We need the plate that roofs the bead mill's machine space, surrounds its cold chamber and carries the lid. Measure from the chamber's axis and the plate's top, with y to the rear, in mm.

The chamber is a tray 296 square outside with 20 corners. It hangs below, about 2.5 kg with coil and insulation, from points at (±163, ±80) and (±80, ±163). The lid's gasket, 298 square inside and 326 outside, lies on top.

Hinge lugs have M4 threads at (±128, 197) and (±128, 213). The gas spring's lug has them at (-189, 77) and (-189, 93); the spring pushes with 150 N, 22 above the plate.

M4 screws enter the edges 15 below the top, from bulkhead (y -183, x ±45, ±140), rear panel (y 318.5, x 0, ±150) and side covers (x ±201, y -160, 60, 295).

It meets melt water and cleaning. Protection is IP30. 300 a year.

The deck closes the cabinet's top, and the panels around it screw into its edges. It is 2 mm steel DC01, laser-cut, folded and powder-coated.

All four edges turn down 24 mm. These flanges stiffen the plate against the lid and its gas spring, and they take the screws from bulkhead, rear panel and side covers. Thirteen 5.4 mm holes hold clinch nuts, because 2 mm of steel gives an M4 screw fewer than three turns.

The side flanges run right into the corners. Beside them the bend reliefs are only 2 mm wide, so a 2.5 mm probe cannot enter, as IP30 asks. The side flanges also end 0.3 mm short at front and rear, which leaves room for paint.

The opening is 296 mm square with 20 mm corners, like the tray below. In front of it remain 35 mm, enough for the 14 mm gasket. Six plain 4.5 mm holes let screws reach the lugs' threads from below. The tray's hanging points get no holes, since studs can be welded underneath.

The part in build123d (millimetres):

```python
"""Deck. The side flanges run into the corners, beside reliefs one thickness wide, for IP30."""

from build123d import *

HIGH = (Align.CENTER, Align.CENTER, Align.MAX)
UP = (0, 0, 1)
RIGHT = (1, 0, 0)
REAR = (0, 1, 0)
CLEAR = {3: 3.4, 4: 4.5, 5: 5.5, 6: 6.6}
CLINCH = {4: 5.4, 5: 6.4, 6: 8.7}
WIDTH = 405
FOOT_H = 20
BACK = 320  # outer face of the rear panel
SKIN = 1.5
FRAME_T = 2
FLANGE = 24
INNER = WIDTH / 2 - SKIN
PAINT = 0.3
DECK_Z = 320
DECK_FRONT = -183
SCREW_ROWS = (FOOT_H + 17, DECK_Z - 15)
COVER_SCREWS_Y, REAR_SCREWS_X, WALL_SCREWS_X = (-160, 60, 295), (-150, 0, 150), (-140, -45, 45, 140)
TRAY = 296
TRAY_R = 20
LID_BACK = 223
LID_GAP = 4
LID_R = 18
LID_Z = DECK_Z + LID_GAP
HINGE_Y, HINGE_Z = LID_BACK - LID_R, LID_Z + LID_R
LUG_X = 128
LUG_T = 8
LUG_SCREWS = (-8, 8)
STRUT_X = -176
STRUT_REACH = 120
BALL_RISE = 9
STRUT_FOOT = Vector(STRUT_X, HINGE_Y - STRUT_REACH, HINGE_Z)
STRUT_LUG = (STRUT_X - BALL_RISE - LUG_T / 2, STRUT_FOOT.Y)
LUG_HOLES = [(x, y + step) for x, y in ((-LUG_X, HINGE_Y), (LUG_X, HINGE_Y), STRUT_LUG) for step in LUG_SCREWS]


def at(point, way, across=None):
    return Plane(point, x_dir=across, z_dir=way).location


def strip(corners, t, radii=None):
    """Section of bent sheet: corners and radii lie on one face, the metal to its left."""
    with BuildSketch() as section:
        with BuildLine():
            FilletPolyline(*corners, radius=radii or 2 * t)
            offset(amount=t, side=Side.LEFT)
        make_face()
    return section.sketch


def holes(points, d, deep, way=UP):
    """Holes in the piece in hand, to that depth on both sides of each point."""
    with Locations(*[at(p, way) for p in points]):
        Cylinder(d / 2, 2 * deep, mode=Mode.SUBTRACT)


flat, back, relief = INNER - 2 * FRAME_T, BACK - SKIN, 2 * FRAME_T + 1
with BuildPart() as deck:
    with BuildSketch(Plane.XZ.offset(-DECK_FRONT - PAINT)):
        add(strip([(INNER, -FLANGE), (INNER, 0), (-INNER, 0), (-INNER, -FLANGE)], FRAME_T))
    extrude(amount=back - DECK_FRONT - 2 * PAINT, dir=REAR)
    with Locations((0, DECK_FRONT), (0, back)):  # room for the front and rear bends
        Box(2 * flat, 2 * relief, FRAME_T, align=HIGH, mode=Mode.SUBTRACT)
    with BuildSketch(Plane.YZ):
        add(strip([(back, -FLANGE), (back, 0), (DECK_FRONT, 0), (DECK_FRONT, -FLANGE)], FRAME_T))
    extrude(amount=flat - FRAME_T, both=True)
    with BuildSketch():
        RectangleRounded(TRAY, TRAY, TRAY_R)
    extrude(amount=-FRAME_T, mode=Mode.SUBTRACT)
    holes(LUG_HOLES, CLEAR[4], FRAME_T)
    row = SCREW_ROWS[1] - DECK_Z
    holes([(0, y, row) for y in COVER_SCREWS_Y], CLINCH[4], INNER, RIGHT)
    holes([(x, back, row) for x in REAR_SCREWS_X] + [(x, DECK_FRONT, row) for x in WALL_SCREWS_X], CLINCH[4], FRAME_T, REAR)

result = deck.part
```
